A 48 kg drone lands on two runners, and this is the bar that makes each one. Taking its middle as datum, it passes through two leg fittings centred at ±114 mm, each bored 16.1 mm for 44 mm with a 4.5 mm cross hole at its centre, 17° from level. Soft feet push on both ends: they begin at ±138 mm, and their 15 mm blind holes, which stretch to grip, are 129 mm deep. In the worst landing one runner takes 942 N, half at each foot and possibly only at the tips. It lives in mud and spray. We need 240 a year, and every gram counts.

The bad case is a landing on the tips. Then 471 N acts 153 mm outside each leg and the whole length between the legs bends under 72 N m.

A 16 mm tube with a 1.5 mm wall has a section modulus of 227 mm³, so it sees 318 MPa. That is above the yield of 6061-T6 and safely below that of 7075-T6, which decides the alloy. A 1 mm wall would reach 433 MPa, with only about 14% in hand.

Drawn tube needs only sawing to 534 mm, which fills both feet to the bottom of their holes, and drilling. It is then anodised, holes and all, because bare 7075 pits in mud and spray. The two 4.5 mm cross holes lie 17° from level, near the neutral axis for upward bending, so they cost little strength where the moment is highest.

CAD program (FreeCAD, mm):

```python
"""Skid, drawn with its cross holes level, along y; on the drone it is turned 17 degrees about its length."""

import FreeCAD as App
import Part
from FreeCAD import Vector

LEG_X = 114
SIDES = (1, -1)
CLEAR = {3: 3.4, 4: 4.5, 5: 5.5, 6: 6.1}
SKID_D, SKID_WALL, SKID_L = 16, 1.5, 534

X = Vector(1, 0, 0)
Y = Vector(0, 1, 0)

start = Vector(-SKID_L / 2, 0, 0)
outer = Part.makeCylinder(SKID_D / 2, SKID_L, start, X)
bore = Part.makeCylinder(SKID_D / 2 - SKID_WALL, SKID_L, start, X)
skid = outer.cut(bore)

holes = [Part.makeCylinder(CLEAR[4] / 2, 2 * SKID_D, Vector(s * LEG_X, -SKID_D, 0), Y) for s in SIDES]
skid = skid.cut(holes)

result = skid
Part.show(result)
```
